- This is the front wall of a toy money box. Coins up to 28 mm across slide in over its top edge when the head above tips back.
- Datum: middle of the wall's foot, on the floor's upper face.
- Side walls: 2.5 mm thick, inner faces at x = ±27.5. Each has slots 9 × 2.7 mm at heights 10.5 and 35.5, and a 2.4 mm hole at height 23 for a 2.3 × 6 mm screw from outside.
- Floor: 2.5 mm thick, with slots 9 × 2.7 mm at x = ±16.3.
- Head's face, in the same plane: its lower edge is at height 47, with a central tongue 28 mm wide down to height 42, corners rounded 2 mm. It swings up and must never rub.
- A child assembles it without glue.
- Needed: 20,000 a year, for dry rooms.

The top edge does two jobs: it completes the mouth's outline and it is the sill that coins cross. I follow the head's tongue with a 0.2 mm gap, which gives a notch 28.4 mm wide with its bottom at 41.8 mm. A 28 mm coin has 0.4 mm to spare between the notch's sides. The rounded corners leave 24.4 mm of flat bottom, so such a coin rides about 1.1 mm up on them; it still slides in, since the head is tipped back and nothing holds it down.

The wall is laser-cut from 2.5 mm plywood. Four side tabs and two foot tabs are each 0.08 mm longer than their slots. L-shaped cuts 0.3 mm wide free a finger about 2.1 mm wide at each end of a tab, so it springs in and stays without glue. The tabs' corners have 0.3 mm lead-ins.

At height 23 each side edge has a slit 1.6 mm wide and 4 mm deep. The 6 mm screw passes the 2.5 mm side wall and bites 3.5 mm into it.

The part in CadQuery (millimetres):

```python
"""Body front, sketched as seen from outside: x runs to the toy's own left, y up from the ground. The brief's datum is at y = BODY_Z = 28."""

import cadquery as cq

T = 2.5  # three-ply basswood
TAB_L = 9
TAB_GRIP = 0.08  # a tab is so much longer than its slot
TAB_LEAD = 0.3  # lead-in on a tab's corners
RELIEF_W = 0.3  # the cuts that let a tab spring
RELIEF_IN = 2.2  # from the tab's edge
RELIEF_DEEP = 2  # past the shoulder
RELIEF_TURN = 2.6
SLIT_W, SLIT_L = 1.6, 4  # takes a screw in a plate's edge
SEAM = 0.2
PAD_T = 2
LEG_H, BODY_H, HEAD_H = 21, 47, 40
FOOT_TOP = PAD_T + T
FLOOR_Z = FOOT_TOP + LEG_H
BODY_Z = FLOOR_Z + T
NECK_Z = BODY_Z + BODY_H
ROOF_Z = NECK_Z + HEAD_H
OUT_X = 30
IN_X = OUT_X - T
MOUTH_W, MOUTH_H, MOUTH_R = 28, 5, 2
FRONT_SCREW_Z, FRONT_TAB_PITCH, FRONT_FOOT_X = 51, 25, 16.3
FRONT_TABS_Z = (FRONT_SCREW_Z - FRONT_TAB_PITCH / 2, FRONT_SCREW_Z + FRONT_TAB_PITCH / 2)
UPRIGHT = (True, False, False)
SIDES = (1, -1)  # left, right


def down(x, y):
    return cq.Location((x, y, 0), (0, 0, 1), 180)


def outward(x, y):
    return cq.Location((x, y, 0), (0, 0, 1), -90 if x > 0 else 90)


def tab(length):
    """A tab that stands on the origin and points to +y."""
    return (
        cq.Workplane("XY")
        .box(length + TAB_GRIP, T, T, centered=UPRIGHT)
        .edges("|Z and >Y")
        .chamfer(TAB_LEAD)
    )


def reliefs(length):
    """The two cuts that make the edges of that tab springy fingers."""
    x = length / 2 - RELIEF_IN - RELIEF_W / 2
    y = -RELIEF_DEEP - RELIEF_W / 2
    cut = (
        cq.Workplane("XY")
        .polyline([
            (x, T),
            (x, y),
            (x + RELIEF_TURN, y),
            (x + RELIEF_TURN, y + RELIEF_W),
            (x + RELIEF_W, y + RELIEF_W),
            (x + RELIEF_W, T),
        ])
        .close()
        .extrude(T)
    )
    return [cut, cut.mirror("YZ")]


def with_tabs(blank, tabs, slits=()):
    """The blank with its sprung tabs, each as (place, length), and the slits for screws in its edges."""
    for place, length in tabs:
        blank = blank.union(cq.Workplane(obj=tab(length).val().moved(place)))
        for cut in reliefs(length):
            blank = blank.cut(cq.Workplane(obj=cut.val().moved(place)))
    slit = cq.Workplane("XY").box(SLIT_W, SLIT_L, T, centered=UPRIGHT).translate((0, -SLIT_L, 0))
    for place in slits:
        blank = blank.cut(cq.Workplane(obj=slit.val().moved(place)))
    return blank


def mouth_line(drop):
    """All that lies above the mouth's seam, which is moved down by drop."""
    x, z = MOUTH_W / 2 + drop, NECK_Z - drop
    return (
        cq.Workplane("XY")
        .polyline([(-IN_X, ROOF_Z), (-IN_X, z), (-x, z), (-x, z - MOUTH_H), (x, z - MOUTH_H), (x, z), (IN_X, z), (IN_X, ROOF_Z)])
        .close()
        .extrude(T)
        .edges("|Z")
        .filter(lambda e: abs(e.Center().x) < IN_X - 1)
        .fillet(MOUTH_R)
    )


mouth = mouth_line(SEAM)
blank = (
    cq.Workplane("XY")
    .box(2 * IN_X, BODY_H, T, centered=UPRIGHT)
    .translate((0, BODY_Z, 0))
    .cut(mouth)
)
tabs = [(outward(s * IN_X, z), TAB_L) for s in SIDES for z in FRONT_TABS_Z] + [(down(s * FRONT_FOOT_X, BODY_Z), TAB_L) for s in SIDES]
front = with_tabs(blank, tabs, [outward(s * IN_X, FRONT_SCREW_Z) for s in SIDES])

result = front
```
